- Carries one end of a rotating brush on the inside of an end plate, and keeps water and grit out of the bearing.
- Datum: the plate's inner face and the brush axis.
- Plate: a 24 mm hole for the shaft and four M5 threads on a 48 mm circle. The cap screws have 8.5 mm heads.
- Bearing: 6002-2RS, sealed on both sides, 15 × 32 × 9 mm. A 1 mm shim, 22 × 32 mm, lies between its outer ring and the plate.
- Shaft: 15 mm up to 10 mm from the plate, then 18 mm towards the brush.
- Seal: 18 × 28 × 7 mm, on the brush side.
- Room: a rotating 30 mm collar begins 18 mm from the plate.
- Load: 520 N radial at peak chain pull; 250 rpm.
- Wet, dusty, outdoors.
- Two per machine, 600 a year.

Bearing and seal must share one axis, so both seats are turned in one chucking with the mounting face. The material is 6061 bar.

The bearing seat is 31.99 mm, a light press, and 10 mm deep: 9 for the bearing and 1 for the shim. The 28 mm seal bore behind it leaves a 2 mm step that holds the outer ring on the brush side, while the plate holds it through the shim on the other. No circlip is needed. Towards the plate's 24 mm hole only the bearing's own seal keeps water out, so an open 6002 will not do.

Seal, bearing and shim together make the housing 17 mm high, which leaves 1 mm to the rotating collar. The boss is 38 mm across, so the screw heads on the 48 mm circle clear it by 0.75 mm. A 60 mm flange, 6 mm thick, leaves 3.25 mm outside the 5.5 mm holes.

520 N over 32 × 9 mm of seat is 1.8 MPa, far below what the alloy bears.

The part in CadQuery (millimetres):

```python
"""Bearing housing."""

import cadquery as cq

CLEAR = {3: 3.4, 4: 4.5, 5: 5.5, 6: 6.6, 8: 8.5, 10: 10.5}
B6002 = (15, 32, 9)
SEAL = (18, 28, 7)
SHIM = (22, 31.8, 1)  # DIN 988 22 x 32 x 1: an end plate holds the outer ring by it
SEAT_DEPTH = SHIM[2] + B6002[2]
SEAT = 0.01
HOUSING_D = 60
HOUSING_T = 6
HOUSING_BOSS = 38
HOUSING_H = 17
HOUSING_PCD = 48


def make_bearing_housing():  # on an end plate; mounting face on z = 0
    seat = B6002[1] - SEAT
    return (
        cq.Workplane("XY")
        .circle(HOUSING_D / 2)
        .extrude(HOUSING_T)
        .faces(">Z")
        .edges()
        .chamfer(0.5)
        .faces(">Z")
        .workplane()
        .circle(HOUSING_BOSS / 2)
        .extrude(HOUSING_H - HOUSING_T)
        .faces(">Z")
        .workplane()
        .hole(SEAL[1])
        .faces("<Z")
        .workplane()
        .hole(seat, SEAT_DEPTH)
        .faces("<Z or >Z")
        .edges()
        .chamfer(0.5)
        .faces(">Z")
        .workplane()
        .polarArray(HOUSING_PCD / 2, 0, 360, 4)
        .hole(CLEAR[5])
    )


result = make_bearing_housing()
```
